This piece sets a server rail's length and carries its rear end.

- It slides on a channel 38 mm high and 4.42 mm thick, with a 17.6 mm mouth toward the server. Travel is 287 mm.
- Space beyond the channel where it passes the posts: 1.52 mm outboard, 1.7 mm toward the server.
- Rear end: a cast block with two M5 screws 31.75 mm apart, on a line 9.1 mm outboard of the channel's outer face. Its 6.7 mm spigots need locating holes. A 6 mm wide button, centred between them, moves inboard to 2.7 mm from that line.
- Front end: bolts to a rack upright with three M6 screws at 15.875 mm pitch, on the same line.
- A spring pawl, 8.5 mm wide, rises from the channel and must stop the piece at full travel. The pawl's tip then lies 27.5 mm behind the front end.
- Closed length, front to rear face: 363 mm.
- A label of 247.5 x 28 mm goes on the outboard face, starting 49 mm behind the front end.
- Load: 52 N at the rear posts, with as little as 98.5 mm of the piece's length still on the channel; 160 N at the front end when it is bolted to an upright.
- 400,000 a year, dry indoor use.

With 1.5 mm outboard, a 1.21 mm sheet leaves 0.3 mm for running clearance. The S235 web spans the channel, and its walls and lips wrap round with 0.1 mm of play a side. That small play limits droop when only 98.5 mm of the sleeve is on the channel, 86.5 mm of it held by both walls.

Four ribs are sunk 0.2 mm into the web. The sleeve glides on them, and the rest of the web stays clear of the channel for the first 45 mm of travel. Beyond that the rear two ribs have left the channel, and its rear end can rub on the web.

Both ends turn outward as 43.4 mm wide flanges. The front one has three 7 mm holes for rack screws. The rear one has two for the block's spigots, plus a notch that clears the moving button by 0.5 mm.

The front window is 12 x 10.5 mm, and its edge meets the pawl at the end of the travel. A second window lies near the rear. Shallow ticks show where the label goes.

A progressive die leaves the piece on a carrier at each flange and wipes the flanges up last. Zinc plating follows.

The model, in CadQuery:

```python
"""Rear sleeve.

x runs rearward from the front end's face, y is upright in the rack, and z points outboard.
z = 0 is the server side of the lips; the channel's outer face lies at CHANNEL_TOP.
"""

import math

import cadquery as cq

RACK_PITCH, RACK_SPAN = 15.875, 465.1
RACK_HOLES = (-RACK_PITCH, 0, RACK_PITCH)
PEG_HOLES = (-RACK_PITCH, RACK_PITCH)
DEPTH_MIN = 608
T, BRACKET_T, R = 1.21, 1.52, 1  # channel and what wraps it; front and fixed brackets
FIT = 0.1
BEND = T + R
RIB_H = 0.2  # the sleeve glides on its ribs
CHANNEL_Z = T + FIT
CHANNEL_TOP = CHANNEL_Z + 2 * BEND
SLIDER_Z = CHANNEL_TOP + FIT
SLEEVE_Z = SLIDER_Z + RIB_H
SLEEVE_TOP = SLEEVE_Z + T
SERVER_W, SERVER_Z = 434, -0.75  # the server's side wall, which floats with its chassis member from -1.4 to -0.4
AXIS_Z = SERVER_Z + (RACK_SPAN - SERVER_W) / 2  # the rack's hole column
FLANGE_W, FLANGE_H, FLANGE_R = 43.4, 6, 2  # the height counts from the hole column
FLANGE_HOLE = 7  # for rack screws of M6, 12-24, M5 or 10-32
ROOT_W, WING_Z = 36, 9.8  # a flange is narrower at its bend
BLOCK_T = 4.8
RAIL_L = BRACKET_T + DEPTH_MIN + 2 * BLOCK_T + T
STROKE = 2.3
BUTTON_W = 6
HEAD_LOW = 5
NOTCH_PLAY = 0.5  # round the button's head
FIXED_X = 230
FIXED_L = 27.5
CHANNEL_W = 38
SLEEVE_X = FIXED_X + FIXED_L
SLEEVE_L = RAIL_L - SLEEVE_X
SLEEVE_W = CHANNEL_W + 2 * (FIT + T)
LIP_Y = 13  # the lips that reach under the channel end here
WALL_START, WALL_END = (5, 12), SLEEVE_L - 5  # near wall, far wall
WINDOW_X, WINDOW_L, WINDOW_W = (33.5, 328.5), 12, 10.5
RIBS, RIB_Y, RIB_W = ((17, 23), (338, 28)), 9.7, 4.2  # middle and length
LABEL_X = 49
LABEL_L = 247.5
TICK_L, TICK_W, TICK_DEPTH = 4, 0.8, 0.2
TICKS = [(LABEL_X - 1.5, 13, 0), (LABEL_X - 1.5, -13, 0), (LABEL_X + LABEL_L + 1.5, -13, 0), (LABEL_X + LABEL_L - 1, 13, 45)]  # x, y, angle
ON_FLOOR = (False, True, False)


def rounded(corners, start, end):
    """Solid from x = start to x = end, with its outline through corners (y, z) or (y, z, radius)."""
    body = (
        cq.Workplane("YZ", origin=(start, 0, 0))
        .polyline([c[:2] for c in corners])
        .close()
        .extrude(end - start)
    )
    for y, z, r in (c for c in corners if len(c) == 3):
        corner = cq.selectors.NearestToPointSelector(((start + end) / 2, y, z))
        body = body.edges("|X").edges(corner).fillet(r)
    return body


def rib(length, width, height, z):
    """The swelling of a pressed rib below the level z, with walls at 45 degrees; its straight root stands above z."""
    return (
        cq.Workplane("XY", origin=(0, 0, z - height))
        .slot2D(length, width)
        .extrude(2 * height)
        .faces("<Z")
        .chamfer(height)
    )


def flange_outline(notch):
    """Corners (y, z) of a flange above its bend; the notch takes the head of a release button."""
    top, low, n = AXIS_Z + FLANGE_H, AXIS_Z + HEAD_LOW - STROKE - NOTCH_PLAY, BUTTON_W / 2 + NOTCH_PLAY
    half = [(ROOT_W / 2, WING_Z, 0.8), (FLANGE_W / 2, WING_Z, 1), (FLANGE_W / 2, top, FLANGE_R)]
    half += [(n, top, 0.8), (n, low, 0.8)] if notch else []
    return [(-y, z, r) for y, z, r in half] + half[::-1]


def flange(z, outline, holes):
    """A post flange at x = 0, bent up from a web that lies on the level z and runs on along +x."""
    near, far, root = outline[0][0], outline[-1][0], z + BEND
    s = math.sqrt(0.5)
    bend = (
        cq.Workplane("XZ")
        .moveTo(BEND, z)
        .threePointArc((BEND - BEND * s, root - BEND * s), (0, root))
        .lineTo(T, root)
        .threePointArc((BEND - R * s, root - R * s), (BEND, z + T))
        .close()
        .extrude(ROOT_W / 2, both=True)
    )
    screw_holes = (
        cq.Workplane("YZ")
        .pushPoints([(y, AXIS_Z) for y in holes])
        .circle(FLANGE_HOLE / 2)
        .extrude(T)
    )
    plate = rounded([(near, root), *outline, (far, root)], 0, T).cut(screw_holes)
    return plate.union(bend)


POST_FLANGE, BLOCK_FLANGE = flange_outline(notch=False), flange_outline(notch=True)


def wall(level, side, start, end):
    """A wall and its lip that reach round the channel from a web on this level."""
    outer, root = SLEEVE_W / 2, ROOT_W / 2 - 1
    inner = outer - T
    corners = [
        (root, level + T),
        (outer, level + T, BEND),
        (outer, 0, BEND),
        (LIP_Y, 0),
        (LIP_Y, T),
        (inner, T, R),
        (inner, level, R),
        (root, level),
    ]
    return rounded([(side * y, *rest) for y, *rest in corners], start, end)


sleeve = (
    cq.Workplane("XY", origin=(BEND, 0, SLEEVE_Z))
    .box(SLEEVE_L - 2 * BEND, ROOT_W, T, centered=ON_FLOOR)
)
for side, start in zip((-1, 1), WALL_START):
    sleeve = sleeve.union(wall(SLEEVE_Z, side, start, WALL_END))
sleeve = sleeve.union(flange(SLEEVE_Z, POST_FLANGE, RACK_HOLES))
sleeve = sleeve.union(
    flange(SLEEVE_Z, BLOCK_FLANGE, PEG_HOLES)
    .rotate((0, 0, 0), (0, 0, 1), 180)
    .translate((SLEEVE_L, 0, 0))
)

for x, length in RIBS:
    for y in (-RIB_Y, RIB_Y):
        sleeve = sleeve.union(rib(length, RIB_W, RIB_H, SLEEVE_Z).translate((x, y, 0)))
        sleeve = sleeve.cut(rib(length, RIB_W, RIB_H, SLEEVE_TOP).translate((x, y, 0)))

windows = (
    cq.Workplane("XY", origin=(0, 0, SLEEVE_Z))
    .pushPoints([(x, 0) for x in WINDOW_X])
    .rect(WINDOW_L, WINDOW_W)
    .extrude(T)
    .edges("|Z")
    .fillet(1)
)
sleeve = sleeve.cut(windows)

# ticks that place the label
for x, y, angle in TICKS:
    tick = (
        cq.Workplane("XY")
        .box(TICK_W, TICK_L, TICK_DEPTH, centered=(True, True, False))
        .rotate((0, 0, 0), (0, 0, 1), angle)
        .translate((x, y, SLEEVE_TOP - TICK_DEPTH))
    )
    sleeve = sleeve.cut(tick)

result = sleeve
```
